In a bench bag sealer, this lever links the arm above the body to a spring and a switch inside it. Datum: hinge pin axis, x toward the jaw, z up, arm shut.

It sits on the 10 mm pin, inside the arm, and pushes up on a seat at x 32, z 13. It must pass down through an opening in the body, x 20 to 43, y ±17, whose front and side walls reach down to z −42. The hinge seat fills the space behind the opening from z −25 to −36.5; the jaw's ridge begins in front. On each side, at y 10 to 17, the ridge is notched to x 54 beneath its cloth, which slopes there from z −33 to −38.

On the seat lies a 3 mm bracket, to x 17.5, with a rubber buffer on it behind x −5.5, up to z −14. A tongue of the bracket and the live end of the heating ribbon stand in the opening, within y ±11.

A return spring hooks on a 4 mm pin at x 30.5, z −115 and pulls toward the jaw with 57 to 82 N. At x 20, z −143 the lever must push a switch leaf, 4.4 mm wide and centred on y 0, away from the jaw.

The arm opens 25° and for an instant 36°. Dry room; 10,000 a year.

The lever has to reach round the hinge seat without striking the ridge as its lower half swings forward. So its two cheeks run forward over the seat, drop through the opening, bend back beneath the seat and only then go down to the tail.

It is a channel of 2 mm S355, 30 mm wide, which leaves 2 mm to each side of the opening. Its top web bears on the arm's seat. The cheeks are narrowest, about 9 mm, at the lower bend. There the spring gives 82 N × 70 mm, shared by two cheeks, or about 110 MPa, a third of the yield strength.

A tab 14 mm high is bent in from one cheek and reaches 3.2 mm past the middle, so the whole leaf bears on it.

A progressive die cuts and bends the piece; the pin holes are reamed in line afterwards. It is zinc-plated.

CAD program (OpenSCAD, mm):

```openscad
// Switch lever.

$fn = 96;

PIN_D = 10;
LEVER_T = 2;
LEVER_Y = 15;
LEVER_TOP = 13;
TAB_X = 20;
TAB_Y = 3.2;
TAB_Z = -143;
TAB_H = 14;
LEVER_EYE = 12.5;  // from the pin's axis to the edge of the lever's cheeks
// the pin in the lever that the return spring pulls on
HOOK_X = 30.5;
HOOK_Z = -115;
HOOK_D = 4;

TAIL_X = TAB_X + 2 * LEVER_T;
TAIL_Z = TAB_Z - TAB_H / 2;

eps = 0.01;

// corners [x, z] or [x, z, radius]
CHEEK_REAR = [
    [-9, 8.3, 2], [-LEVER_EYE, 4.5, 8], [-LEVER_EYE, -LEVER_EYE, 12], [10, -13, 8],
    [22.5, -24, 8], [22.5, -39.5, 5], [-1, -45, 12], [-2, -59, 15], [TAIL_X, -103, 15]
];
CHEEK_FRONT = [
    [TAIL_X + 13, TAIL_Z, 4], [TAIL_X + 13, -98, 20], [8, -53.5, 3], [24, -48, 20], [35.5, -39.5, 8]
];
CHEEK = concat(CHEEK_REAR, [[TAIL_X, TAIL_Z]], CHEEK_FRONT, [[35.5, 20], [-9, 20]]);

function xy(c) = [c[0], c[1]];
function unit(v) = v / norm(v);

// arc of radius r that rounds corner p between its neighbours a and b
function corner_arc(a, p, b, r) =
    let (
        u = unit(a - p),
        v = unit(b - p),
        half = acos(u * v) / 2,
        centre = p + unit(u + v) * r / sin(half),
        first = p + u * r / tan(half) - centre,
        start = atan2(first[1], first[0]),
        turn = sign(cross(v, u)) * (180 - 2 * half),
        n = ceil($fn * abs(turn) / 360)
    )
    [for (i = [0 : n]) centre + r * [cos(start + turn * i / n), sin(start + turn * i / n)]];

// polygon whose corners may carry a radius as third value
module rounded_polygon(corners) {
    n = len(corners);
    polygon([
        for (i = [0 : n - 1])
            let (c = corners[i])
            each len(c) == 3
                ? corner_arc(xy(corners[(i + n - 1) % n]), xy(c), xy(corners[(i + 1) % n]), c[2])
                : [c]
    ]);
}

// side view of the lever
module cheek() {
    rotate([90, 0, 0])
        linear_extrude(height = 3 * LEVER_Y, center = true)
            rounded_polygon(CHEEK);
}

// bar along x with rounded upper edges
module bar(length, half_width, bottom, top, radius) {
    rotate([90, 0, 90])
        linear_extrude(height = length, center = true)
            rounded_polygon([
                [-half_width, bottom],
                [half_width, bottom],
                [half_width, top, radius],
                [-half_width, top, radius]
            ]);
}

// channel of folded sheet, open at the bottom
module channel() {
    difference() {
        bar(100, LEVER_Y, TAIL_Z, LEVER_TOP, 2 * LEVER_T);
        bar(120, LEVER_Y - LEVER_T, TAIL_Z - eps, LEVER_TOP - LEVER_T, LEVER_T);
    }
}

// tab folded in from one cheek
module tab() {
    translate([0, 0, TAB_Z])
        linear_extrude(height = TAB_H, center = true)
            rounded_polygon([
                [TAIL_X + 1, -LEVER_Y],
                [TAB_X, -LEVER_Y, 2 * LEVER_T],
                [TAB_X, TAB_Y],
                [TAB_X + LEVER_T, TAB_Y],
                [TAB_X + LEVER_T, LEVER_T - LEVER_Y, LEVER_T],
                [TAIL_X + 1, LEVER_T - LEVER_Y]
            ]);
}

module lever() {
    difference() {
        union() {
            intersection() {
                channel();
                cheek();
            }
            tab();
        }
        for (h = [[0, 0, PIN_D], [HOOK_X, HOOK_Z, HOOK_D]])
            translate([h[0], 0, h[1]])
                rotate([90, 0, 0])
                    cylinder(d = h[2], h = 3 * LEVER_Y, center = true);
    }
}

lever();
```
